The first gear after a worm gearmotor drives a moulded nylon wheel in a litter box. Measured from the gearbox's mounting face, the shaft is 6 mm in diameter and 14 long, with a flat that leaves 5.5 over its last 11. The wheel has 62 teeth of module 1, 20 degrees, shifted by -0.35, drafted 0.55 degrees; its face lies from 5 to 15, and its axis 37 from the shaft's. The stage must slow by a little over five to one. A fixed boss at 15.8 stops anything that creeps off the shaft. The motor gives up to 0.48 N m, but a cat on the bowl pushes back with 0.74. It runs at 60 rpm for half a minute at a time; 30,000 a year.

At centres of 37 and module 1 the wheel leaves 12 teeth for the pinion, a ratio of 5.17. So few teeth would be undercut, so I shift them by +0.35, which matches the wheel.

The bore decides the material. The 0.74 N m acts on half of a narrow flat, about 1.1 from the middle, so it presses there with some 670 N. Only about 2 mm of wall stands between bore and tooth roots. That calls for steel. Metal injection moulding gives teeth and D-shaped bore in one shot, and case-hardening follows.

The gear is 10.8 wide and covers the wheel's 10 with 0.4 over at each end. Its teeth are drafted the opposite way to the wheel's, so the flanks lie parallel. The bore is 6.1 and ends at a floor 1.2 thick, which stays 0.2 clear of the shaft's end. A 3 mm hole goes through that floor.

CAD program (FreeCAD, mm):

```python
"""Pinion. Sits on the motor's flat, close to the gearbox's bush, and runs in no other bearing.

z = 0 is its end away from the gearbox, 15.4 from the mounting face; z points toward the gearbox.
PINION_Z, WHEEL_Z and MOTOR_Z run the same way, from a plane 28 from that face, so MOTOR_Z is the face itself."""

import math
import FreeCAD as App
import Part
from FreeCAD import Vector


def sin(angle):
    return math.sin(math.radians(angle))


def cos(angle):
    return math.cos(math.radians(angle))


def tan(angle):
    return math.tan(math.radians(angle))


def polar(radius, angle):
    return Vector(radius * cos(angle), radius * sin(angle), 0)


RIB_DRAFT = 0.6
CORE_DRAFT = 0.55
FAST_MODULE = 1
PINION_TEETH = 12
FAST_SHIFT = 0.35
BACKLASH, TOOTH_DRAFT = 0.25, 0.55  # the gears of each pair are drafted opposite ways, so that their flanks lie parallel
PINION_Z, PINION_W = 12.6, 10.8
WHEEL_Z = 13
WHEEL_W = 10
MOTOR_Z = 28
SHAFT_D = 6
SHAFT_OUT = 14
SHAFT_FLAT = 5.5
SHAFT_FLAT_L = 11


def peg(at, d, z0, z1, draft=RIB_DRAFT):
    """A round boss or cored hole, d across at z0, that narrows toward z1 (or widens, with a negative draft)."""
    base, axis, high = Vector(*at, z0), Vector(0, 0, z1 - z0), abs(z1 - z0)
    if draft:
        return Part.makeCone(d / 2, d / 2 - high * tan(draft), high, base, axis)
    return Part.makeCylinder(d / 2, high, base, axis)


def block(x, y, z):
    """A plain box between the given pairs of coordinates."""
    return Part.makeBox(*(abs(b - a) for a, b in (x, y, z)), Vector(min(x), min(y), min(z)))


def mouth_hole(at, d, z0, z1, lead=0.5, seat=8):
    """A cored hole from z0 to z1 with a lead-in chamfer at z0. Its far end is a straight seat; before that it is drafted."""
    deep = abs(z1 - z0)
    run = deep - seat if deep > seat + 1 else 0
    mouth = d / 2 + run * tan(CORE_DRAFT)
    section = [(0, 0), (mouth + lead, 0), (mouth, lead), *([(d / 2, run)] if run else []), (d / 2, deep), (0, deep), (0, 0)]
    way = 1 if z1 > z0 else -1
    profile = Part.makePolygon([Vector(at[0] + r, at[1], z0 + way * z) for r, z in section])
    return Part.Face(profile).revolve(Vector(*at, z0), Vector(0, 0, 1), 360)


def gear_outline(module, teeth, shift, thin):
    """Involute teeth of 20 degrees with round roots, the first on +x, drawn thinner all round by thin."""
    pitch = module * teeth / 2
    base, tip, root = pitch * cos(20), pitch + module * (1 + shift) - thin, pitch - module * (1.25 - shift) - thin

    def involute(r):
        a = math.acos(min(base / r, 1))
        return math.tan(a) - a

    def spline(points):
        curve = Part.BSplineCurve()
        curve.interpolate(Points=points, Parameters=[float(k) for k in range(len(points))])
        return curve.toShape()

    thick = module * (math.pi / 2 + 2 * shift * tan(20)) - BACKLASH / 2 - 2 * thin / cos(20)
    foot = root + 0.3 * module
    flank = [(r, math.degrees(thick / 2 / pitch + involute(pitch) - involute(r))) for r in (foot + (tip - foot) * k / 5 for k in range(6))]
    edges, step = [], 360 / teeth
    for at in (k * step for k in range(teeth)):
        edges += [spline([polar(r, at - a) for r, a in flank]),
                  Part.LineSegment(polar(tip, at - flank[-1][1]), polar(tip, at + flank[-1][1])).toShape(),
                  spline([polar(r, at + a) for r, a in flank[::-1]]),
                  Part.Arc(polar(foot, at + flank[0][1]), polar(root, at + step / 2), polar(foot, at + step - flank[0][1])).toShape()]
    return Part.Wire(edges)


def toothed(module, teeth, z0, z1, shift, true_at):
    """A drafted spur gear that thins from z0 to z1, and has its true size at the height true_at."""
    outlines = []
    for z in (z0, z1):
        thin = (abs(z - z0) - abs(true_at - z0)) * tan(TOOTH_DRAFT)
        outlines.append(gear_outline(module, teeth, shift, thin).translated(Vector(0, 0, z)))
    return Part.makeLoft(outlines, True, True)


shaft_end = MOTOR_Z - SHAFT_OUT - PINION_Z
pinion = toothed(FAST_MODULE, PINION_TEETH, 0, PINION_W, FAST_SHIFT, WHEEL_Z + WHEEL_W / 2 - PINION_Z)
bore = mouth_hole((0, 0), SHAFT_D + 0.1, PINION_W, shaft_end - 0.2, 0.4, SHAFT_FLAT_L)
bore = bore.cut(block((SHAFT_D / 2 - SHAFT_FLAT - 0.04, -SHAFT_D), (-SHAFT_D, SHAFT_D), (-1, PINION_W + 1)))
pinion = pinion.cut(bore)
pinion = pinion.cut(peg((0, 0), 3, shaft_end, 0, 0))

result = pinion
Part.show(result)
```
